On a spraying drone's landing gear, a split joint ties each leg to a crossbar; this is one half, and a mirrored half closes over it. Measured from the point where the two tube axes cross, the leg is a 22 mm tube running through, cross-drilled 6.5 mm at that point. The crossbar is an 18 mm tube that starts 16 mm away and is cross-drilled 4.5 mm at 30 mm. The axes lie in the plane between the halves, 79 degrees apart (within 0.4 degrees over the four corners), and an M4 bolt runs square to that plane through each hole. The bar's hole is square to it too; the leg's is turned about the leg by up to 6.6 degrees, and its 6.5 mm just let the bolt through. Hard landings pull the crossbar with up to about 190 N, outdoors, among pesticide and mud, and 12,000 of this half are needed a year.

The joint has to grip two tubes and keep their angle, so each half is a pair of half-sleeves parted on the plane of both axes. Moulded in PA6-GF30, they draw straight out of the tool with the bolt holes in line with the pull.

The bores are 22.3 and 18.2 mm, and each half stops 0.3 mm short of the middle plane. The sleeves therefore bite on the tubes before the halves can meet. Walls are about 3.4 mm. The leg's sleeve is 55 mm long and the crossbar's reaches 42 mm from the crossing, so both hold the angle over some length.

A boss carries each bolt head or nut clear of the round sleeve, at 16.5 mm over the leg and 14 mm over the bar. It tapers from 10.5 mm at the middle plane to a seat of 9.3 mm over the leg and 9.5 mm over the bar. A web 2.5 mm thick fills the corners between the sleeves, where a pull on the bar would open them.

The model, in FreeCAD:

```python
"""Tee half left."""

import math
import FreeCAD as App
import Part
from FreeCAD import Vector

FRAME_Z = 457
SLOPE = 11
BEAM_H = 45
SKID_LEAN = 12.5
SKID_D = 22
SKID_Z = 14
SKID_CORNERS = [(-421, 130), (-385, SKID_Z), (-280, SKID_Z), (-165, 80), (123, 80), (240, SKID_Z), (381, SKID_Z)]
LEG_X = 207
BAR_D = 18
TEE_BOLT = 30
TEE_BOSSES = (16.5, 14)
CLAMP_GAP = 0.3


def polar(r, degrees):
    return r * math.cos(math.radians(degrees)), r * math.sin(math.radians(degrees))


def facing(at, way):
    """A place whose z looks along way."""
    return App.Placement(at, App.Rotation(Vector(0, 0, 1), way))


def outline(*corners):
    """A polygon."""
    return Part.Face(Part.makePolygon([*corners, corners[0]]))


def lathed(*profile, on):
    """The (r, z) profile revolved about z."""
    section = outline(*[Vector(r, 0, z) for r, z in profile])
    body = section.revolve(Vector(0, 0, 0), Vector(0, 0, 1), 360)
    return body.transformed(on.toMatrix())


FRAME = App.Placement(Vector(0, 0, FRAME_Z), App.Rotation(Vector(0, 1, 0), SLOPE))


def on_skid(x, z):
    return Vector(x, 0, (z - SKID_Z) / polar(1, SKID_LEAN)[0])


def leg(end):
    """Where a leg's axis meets the frame's underside, and the way down the leg, on the skid's plane."""
    under = FRAME.multVec(Vector(end * LEG_X, 0, -BEAM_H / 2))
    top = on_skid(under.x, under.z)
    return top, (on_skid(*SKID_CORNERS[0 if end < 0 else -1]) - top).normalize()


TEE_SKEW = sum(math.degrees(math.asin(leg(end)[1].z * -polar(1, SKID_LEAN)[1])) for end in (-1, 1)) / 2
TEE_LEG = facing(Vector(0, 0, 0), Vector(*polar(1, 90 - TEE_SKEW), 0))
TEE_BAR = facing(Vector(0, 0, 0), Vector(1, 0, 0))


def tee_cores():
    skid = Part.makeCylinder((SKID_D + 0.3) / 2, 64, Vector(0, 0, -32))
    bar = Part.makeCylinder((BAR_D + 0.2) / 2, 46)
    return [skid.transformed(TEE_LEG.toMatrix()), bar.transformed(TEE_BAR.toMatrix())]


tee = lathed((0, -28.5), (13.5, -27.5), (14.5, -22), (14.5, 22), (13.5, 27.5), (0, 28.5), on=TEE_LEG)
tee = tee.fuse(lathed((0, 0), (12.5, 0), (12.5, 41.5), (0, 42.5), on=TEE_BAR))
web = outline(Vector(8, -20, 0), Vector(34, -8, 0), Vector(34, 8, 0), Vector(14, 20, 0))
tee = tee.fuse(web.extrude(Vector(0, 0, 2.8)))
for x, height in zip((0, TEE_BOLT), TEE_BOSSES):
    top_r = 10.5 / 2 - height * math.tan(math.radians(2))
    tee = tee.fuse(Part.makeCone(10.5 / 2, top_r, height, Vector(x, 0, 0)))
for core in tee_cores():
    tee = tee.cut(core)
tee = tee.common(Part.makeBox(120, 120, 40, Vector(-60, -60, CLAMP_GAP)))
for x in (0, TEE_BOLT):
    tee = tee.cut(Part.makeCylinder(4.5 / 2, 18, Vector(x, 0, 0)))
tee = tee.removeSplitter()

result = tee.mirror(Vector(0, 0, 0), Vector(0, 0, 1))
Part.show(result)
```
